- Rocks the two front legs of a toy spider: one lifts and swings while the other drops. 2.9 strokes a second.
- Datum: its pivot, in the toy's middle plane; x forward, y left, z up, mm.
- Pivot seats: round-ended, 3.2 across and 19.2 long over both, on an axis that rises 50° from x. They lie in two gearbox halves, outside a slot 7.2 wide that is open to z = 22.4.
- Drive: an eccentric 9 across with a ball-shaped rim 3.6 wide, centred 16.5 above the pivot, throw 1.
- Legs: each runs from (2, ±14.5) outwards, 31.5° forward of square. Its seat is at z = -16.7, with a 2.3 mm screw from below 27 out. The leg's channel is 6.4 wide, with a pad to 29.3 out and a rib from 32.3 to 33.7.
- Each leg passes a body window 12.8 wide, from z = -26.4 to -14, whose edge catches it from about 2 N at the claw.
- Worst load: 5 N up at the claw, 120 out.
- Greased; 100,000 a year.

Tough, and quiet against a greased eccentric: that points to moulded nylon. One piece holds fork, trunnions and both feet, so the two legs can't lose step.

The trunnions are a 3 mm rod with rounded ends, leaving 0.1 a side in the seats. The fork is 9.2 wide at the eccentric's height and flares at its tips, so it hooks on easily. The bar is 3.6 thick, because it slews in the 7.2 slot as it rocks. Its arms drop to the feet, which leave through the windows.

Each foot is 6 wide and 6.3 high, cored from below by grooves 2 wide. With 5 N at the claw and the foot caught at the window, it sees 5 × 110 / 29 mm³ = 19 MPa. The narrower neck behind it, 4.2 wide, relies on that window, since it is twisted as well as bent.

A peg 3 high fits between the leg's pad and rib and sets its position; the screw only clamps. The part is moulded upright, parted along its underside and the trunnions' axis.

The part in CadQuery (millimetres):

```python
"""Front crossbar."""

import math
import cadquery as cq

DRAFT, RIB_DRAFT = 1.0, 0.6
SHUT_OFF = 3  # lean of the faces where one mould half shuts on the other
PLAY = 0.1  # a side, on moulded running fits
CLEAR = 2.5
X, HIP, FAN, DROP, ELBOW = 54, (56, 14.5), 31.5, 20.5, 8
HUB_AT = (27, 20.5)
FOOT_Z, FOOT_THICK, FOOT_WIDE, FOOT_END, FOOT_GROOVE = 17, 6.3, 6, 33.7, 2  # a channel, 19 MPa under 5 N at the claw
ROOT_PAD, ROOT_RIB, FOOT_PEG = 4.6, 1.4, 3
PIVOT_Z, PIVOT_SLOPE, TRUNNION, TRUNNION_REACH = 40, 50, 3, 8
CAM_D = 9
BAR_THICK, BAR_HIGH, NECK_WIDE, PRONG_TOP = 3.6, 5.2, 4.2, 19.5


def tan(degrees):
    return math.tan(math.radians(degrees))


def prism(x0, x1, wide, r, z0, z1, draft):
    """A round-cornered block along X, narrowing by the draft from z0 to z1."""
    inset = (z1 - z0) * tan(draft)
    base = cq.Sketch().rect(x1 - x0, wide).vertices().fillet(r)
    end = cq.Sketch().rect(x1 - x0 - 2 * inset, wide - 2 * inset).vertices().fillet(r - inset)
    return (
        cq.Workplane("XY", origin=((x0 + x1) / 2, 0, z0))
        .placeSketch(base, end.moved(cq.Location(cq.Vector(0, 0, z1 - z0))))
        .loft(ruled=True)
    )


def hip_place(body):
    """Put a body in the left leg's place, from the crossbar's pivot."""
    return body.rotate((0, 0, 0), (0, 0, 1), 90 - FAN).translate((HIP[0] - X, HIP[1], -PIVOT_Z))


def trunnions(d):
    """A round-ended rod on the crossbar's slanted axis."""
    r, q = d / 2, d / 2 / math.sqrt(2)
    return (
        cq.Workplane("XZ")
        .moveTo(0, -TRUNNION_REACH - r)
        .threePointArc((q, -TRUNNION_REACH - q), (r, -TRUNNION_REACH))
        .lineTo(r, TRUNNION_REACH)
        .threePointArc((q, TRUNNION_REACH + q), (0, TRUNNION_REACH + r))
        .close()
        .revolve(360, (0, 0, 0), (0, 1, 0))
        .rotate((0, 0, 0), (0, 1, 0), 90 - PIVOT_SLOPE)
    )


low, top, fork = FOOT_Z - PIVOT_Z, BAR_HIGH / 2, CAM_D / 2 + PLAY
seat = FOOT_Z + FOOT_THICK
heel = (0, DROP, low)
lean = math.radians(90 - FAN)
neck_x = HIP[0] - X + ELBOW * math.cos(lean)
neck_y = HIP[1] + ELBOW * math.sin(lean) - DROP
half = [
    (0, -top),
    (DROP - 3 - (-top - low) * tan(SHUT_OFF), -top),
    (DROP - 3, low),
    (DROP + 2.2, low),
    (DROP + 1.8, 0.8),
    (DROP, top),
    (fork + 3.3, top),
    (fork + 1.6, PRONG_TOP),
    (fork + 0.3, PRONG_TOP),
    (fork + 0.03, PRONG_TOP - 1),
    (fork - 0.13, top),
    (0, top),
]


def thick(z):
    """Half the bar's thickness at a height."""
    return BAR_THICK / 2 - z * tan(RIB_DRAFT)


# The left foot, with its peg and screw hole
foot = hip_place(
    prism(ELBOW - 0.5, FOOT_END, FOOT_WIDE, 1.5, FOOT_Z, seat, DRAFT)
    .union(prism(HUB_AT[0] + ROOT_PAD / 2 + PLAY, FOOT_END - ROOT_RIB - PLAY, 4, 0.6, seat, seat + FOOT_PEG, 6))
    .cut(cq.Workplane("XY", origin=(HUB_AT[0], 0, 15)).circle(CLEAR / 2).extrude(10))
)
neck = (
    prism(-1, math.hypot(neck_x, neck_y) + 2, NECK_WIDE, 1.5, 0, FOOT_THICK, DRAFT)
    .rotate((0, 0, 0), (0, 0, 1), math.degrees(math.atan2(neck_y, neck_x)))
    .translate(heel)
)

# The left half of the bar, thinner toward the top
section = (
    cq.Workplane("XZ")
    .polyline([(-thick(low), low), (thick(low), low), (thick(PRONG_TOP), PRONG_TOP), (-thick(PRONG_TOP), PRONG_TOP)])
    .close()
    .extrude(40, both=True)
)
bar = (
    cq.Workplane("YZ")
    .polyline(half)
    .close()
    .extrude(3, both=True)
    .intersect(section)
    .union(foot.union(neck))
)

# Core the left foot from below, each side of its screw
for r0, r1 in ((ELBOW + 2.5, HUB_AT[0] - 2.6), (HUB_AT[0] + 2.6, FOOT_END - 1.3)):
    bar = bar.cut(hip_place(prism(r0, r1, FOOT_GROOVE, 0.6, FOOT_Z - 1, FOOT_Z + 3.6, DRAFT)))

result = bar.mirror("XZ", union=True).union(trunnions(TRUNNION))
```
